A router's tool magazine turns inside an upright drum, and this part closes the drum's top against chips. Take the drum's axis as origin, x along the machine and y toward its middle. The 2 mm drum wall is a half circle of 278 mm outside radius on the -y side. Straight sides continue it, at x -278 to y 70 and at x 278 to y 160. A gantry leg stands at y 170, from x 92 onward. For x below 92 the moving head comes as near as y 160. Cables drop in at x 187, y 60, through a bought grommet for a 25 mm hole. A light sheet box is welded on top. Thirty a year.

The lid carries little and must weigh little, since it travels with the gantry. A flat blank of 2 mm DC01 is enough. It matches the wall's thickness, so the two weld together without burning through, and the wall and the box above stiffen it.

The outline follows the wall's outer face. In front of the leg it runs on to y 160, 10 short of it. Where the head passes, the edge steps back to y 70, which leaves 90 mm and keeps the drum's mouth open. The step's inner corner has a radius of 10.

The only hole is the 25 mm one for the grommet. A laser cuts outline and hole in one go, and nothing needs folding.

The part in build123d (millimetres):

```python
"""Drum lid, drawn where it stands in the machine: the drum's axis is at x 2368, y -1170, and z counts up from the floor."""

import math
from build123d import *

REAR = (1, 0, 0)
TO_FAR = (0, 1, 0)
UP = (0, 0, 1)
SHEET = 2
UPRIGHT_X = (2460, 2980)
UPRIGHT_Y = 1000
DRUM_X = 2368
DRUM_Y = -1170
DRUM_R = 278
DRUM_Z = (802, 1056)
DRUM_MOUTH = -1100
DRUM_CABLE_HOLE = (2555, -1110)
GROMMET_HOLE = 25
CUT = Mode.SUBTRACT
NORMAL = {"X": REAR, "Y": TO_FAR, "Z": UP}


def onward(start, size):
    return (start, start + size)


def rounding(before, corner, after, radius):
    """Start, middle and end of the arc that rounds a corner."""
    a, b = (before - corner).normalized(), (after - corner).normalized()
    half = math.radians(a.get_angle(b)) / 2
    leg = radius / math.tan(half)
    return corner + a * leg, corner + (a + b).normalized() * (radius / math.sin(half) - radius), corner + b * leg


def outline(points):
    """A flat face inside the corners (u, v) or (u, v, radius)."""
    spots = [Vector(p[0], p[1]) for p in points]
    turns = [rounding(spots[k - 1], spot, spots[(k + 1) % len(spots)], p[2]) if p[2:] and p[2] else (spot,) for k, (spot, p) in enumerate(zip(spots, points))]
    edges = []
    for turn, following in zip(turns, turns[1:] + turns[:1]):
        if len(turn) == 3:
            edges.append(Edge.make_three_point_arc(*turn))
        if (following[0] - turn[-1]).length > 1e-6:
            edges.append(Edge.make_line(turn[-1], following[0]))
    return Face(Wire(edges))


def across(axis, at):
    """The sketch plane square to an axis: (y, z) across X, (x, z) across Y, (x, y) across Z."""
    return {"X": Plane.YZ.offset(at), "Y": Plane.XZ.offset(-at), "Z": Plane.XY.offset(at)}[axis]


def prism(axis, span, points, mode=Mode.ADD):
    with BuildSketch(across(axis, min(span))) as section:
        add(outline(points))
    extrude(section.sketch, abs(span[1] - span[0]), dir=NORMAL[axis], mode=mode)


def rod(axis, span, diameter, centres=((0, 0),), mode=Mode.ADD, bore=0):
    with BuildSketch(across(axis, min(span))) as section:
        with Locations(*centres):
            Circle(diameter / 2)
            if bore:
                Circle(bore / 2, mode=CUT)
    extrude(section.sketch, abs(span[1] - span[0]), dir=NORMAL[axis], mode=mode)


def on_own_origin(piece, centred=False):
    """A piece that was drawn where it stands, with its origin moved to the corner or the middle of its box."""
    box = piece.part.bounding_box()
    origin = Vector(*(round(v, 1) for v in (box.center() if centred else box.min)))
    with BuildPart() as own:
        add(Pos(-origin) * piece.part)
    return Pos(origin) * own.part


def drum_plan(inset):
    """Round the drum from its mouth to the upright."""
    r = DRUM_R - inset
    return [(DRUM_X - r, DRUM_MOUTH), (DRUM_X - r, DRUM_Y - r, r), (DRUM_X + r, DRUM_Y - r, r), (DRUM_X + r, -UPRIGHT_Y - 10)]


thickness, back = onward(DRUM_Z[1], SHEET), drum_plan(0)[-1][1]
with BuildPart() as lid:
    prism("Z", thickness, [*drum_plan(0), (UPRIGHT_X[0], back), (UPRIGHT_X[0], DRUM_MOUTH, 10)])
    rod("Z", thickness, GROMMET_HOLE, [DRUM_CABLE_HOLE], CUT)

result = on_own_origin(lid)
```
